A robot's scanning head spins at 330 rpm, driven by a belt. This part carries head, motor and electronics as one unit. Datum: head axis, x right, y forward, z = 0 on the chassis posts.

- Posts: (36, 6), (−34, 6), (−6, 37), for 2.9 mm screws.
- Head bearing 6804, 20 mm bore: z 5 to 12, held by its inner ring. The head's rim, radius 28.3 mm, starts at z 4.3.
- Motor below: face at z 0, axis (36.8, 30.9), 6 mm boss, two M2 screws 17 mm apart, square to the line between the axes.
- Circuit board below: top at z −2, 2.2 mm screws at (±15, −8). Its 3 mm light guide and two wires rise along the axis.
- An 18 mm coil sits at z 12.
- Slotted sensor: 4 mm stem at (0, −22.4), seated at z 2.
- Belt: round, 1.5 mm, polyurethane, 200 mm long, stretched to 210 mm round its pulleys. It drives with 0.6 N at stall, and its stretch pulls the two axes together with about 5 N all the time.
- 100,000 a year, no adjusting.

Belt tension depends on the 48 mm between the two axes. One rigid moulding holds both, so nobody has to set it. Loads are small, and injection-moulded ABS is stiff enough: the stretched belt's 5 N, 5.5 mm above the middle of the plate, bends the 28 mm wide extension with only about 1.5 MPa.

The plate is 2 mm thick: a 60 mm disc under the head, an extension 28 mm wide to the motor and an arm to each post. Its top lies 2.3 mm below the spinning rim.

The bearing sits on a hollow spigot against a shoulder at z 5. Six crush ribs grip the ring, so the spigot needs no machining. The mould's core rises inside it and keeps its wall near 2 mm beside the bearing. The closed top carries the coil, and a 7 mm hole passes the light guide and wires. Bosses beneath hold the board 2 mm clear of the plate; pads above give their screws more depth and still stay below the head's bearing ring.

CAD program (CadQuery, mm):

```python
"""Lidar base. The origin lies on the head's axis, but z counts from the floor: the brief's z = 0, on the chassis posts, is z = 56 here."""

import math
import cadquery as cq

WALL = 2
DRAFT = 0.6  # degrees
CLEAR = 3.2
SMALL_PILOT = 1.75
SMALL_BOSS = 5.2
SEAT_PLAY, RIB_R, RIB_BITE = 0.05, 0.6, 0.1  # on the radius: a moulded seat is that wide, and its crush ribs that tight
LEAD = 0.3  # lead-in of holes, seats and shaft ends
BODY_AT = (0, 5)


def both(*points):
    """The points and their mirror images across the centre line."""
    return [(side * x, y) for x, y in points for side in (1, -1)]


def polar(r, angle, at=(0, 0)):
    return at[0] + r * math.cos(math.radians(angle)), at[1] + r * math.sin(math.radians(angle))


LIDAR_Z, LIDAR_SCREWS, LIDAR_MOTOR = 56, ((36, 11), (-34, 11), (-6, 42)), (48, 40)  # the motor's distance and direction
HEAD_R = 28
PLATTER_Z = 68
LIDAR_BEARING = (20, 32, 7)  # 6804
LINK_Z, LINK_T, LINK_SCREWS = 52.8, 1.2, both((15, -8))  # the board that drives the lidar's coil


def level(z):
    """A level workplane at height z."""
    return cq.Workplane("XY", origin=(0, 0, z))


def turned(*profile):
    """The (radius, z) profile revolved about the z axis."""
    return cq.Workplane("XZ").polyline(profile).close().revolve(360, (0, 0, 0), (0, 1, 0))


LIDAR_MOTOR_AT = polar(*LIDAR_MOTOR)
LIDAR_MOTOR_SCREWS = [polar(8.5, LIDAR_MOTOR[1] + way, LIDAR_MOTOR_AT) for way in (90, -90)]
BEARING_Z = PLATTER_Z - LIDAR_BEARING[2]
INDEX_R = 22.4

feet, top, bore = [(x - BODY_AT[0], y - BODY_AT[1]) for x, y in LIDAR_SCREWS], LIDAR_Z + WALL, LIDAR_BEARING[0] / 2

# plate, with arms for the motor and the feet
base = level(LIDAR_Z).circle(HEAD_R + 2).extrude(WALL)
base = base.union(
    level(LIDAR_Z)
    .center(*polar(LIDAR_MOTOR[0] / 2, LIDAR_MOTOR[1]))
    .slot2D(LIDAR_MOTOR[0] + 28, 28, LIDAR_MOTOR[1])
    .extrude(WALL)
)
for x, y in feet:
    angle = math.degrees(math.atan2(y, x))
    base = base.union(level(LIDAR_Z).center(*polar(math.hypot(x, y) - 7.5, angle)).slot2D(24, 9, angle).extrude(WALL))

# spigot for the bearing
base = base.union(
    turned(
        (0, top),
        (bore + 1.3, top),
        (bore + 1.2, BEARING_Z),
        (bore - SEAT_PLAY, BEARING_Z),
        (bore - 3 * SEAT_PLAY, PLATTER_Z - LEAD),
        (bore - 3 * SEAT_PLAY - LEAD, PLATTER_Z),
        (0, PLATTER_Z),
    )
)

# six crush ribs grip the bearing: they take up the moulding's scatter without straining its wall
rib = turned(
    (0, BEARING_Z),
    (RIB_R, BEARING_Z),
    (RIB_R - (PLATTER_Z - BEARING_Z) / 100, PLATTER_Z - 2 * LEAD),
    (RIB_R - LEAD, PLATTER_Z),
    (0, PLATTER_Z),
)
for angle in range(15, 360, 60):
    x, y = polar(bore - (RIB_R - RIB_BITE), angle)
    base = base.union(rib.translate((x, y, 0)))

base = base.cut(level(LIDAR_Z).circle(bore - WALL).extrude(PLATTER_Z - WALL - LIDAR_Z, taper=DRAFT))
base = base.cut(level(LIDAR_Z).circle(7 / 2).extrude(PLATTER_Z - LIDAR_Z))  # the optical link looks through here

# screw bosses of the link board, with pilot holes that taper from their mouth, as a core pin leaves them
boss_z = LINK_Z + LINK_T
base = base.union(level(boss_z).pushPoints(LINK_SCREWS).circle(SMALL_BOSS / 2).extrude(top + 2 - boss_z))
base = base.cut(level(boss_z).pushPoints(LINK_SCREWS).circle(SMALL_PILOT / 2).extrude(6, taper=DRAFT))
base = base.cut(level(boss_z).pushPoints(LINK_SCREWS).circle(SMALL_PILOT / 2 + LEAD).extrude(2 * LEAD, taper=45))

# holes through the plate: feet, motor, motor screws, index
for places, d in ((feet, CLEAR), ([LIDAR_MOTOR_AT], 6.1), (LIDAR_MOTOR_SCREWS, 2.2), ([(0, -INDEX_R)], 4.1)):
    base = base.cut(level(LIDAR_Z).pushPoints(places).circle(d / 2).extrude(WALL))

result = base
```
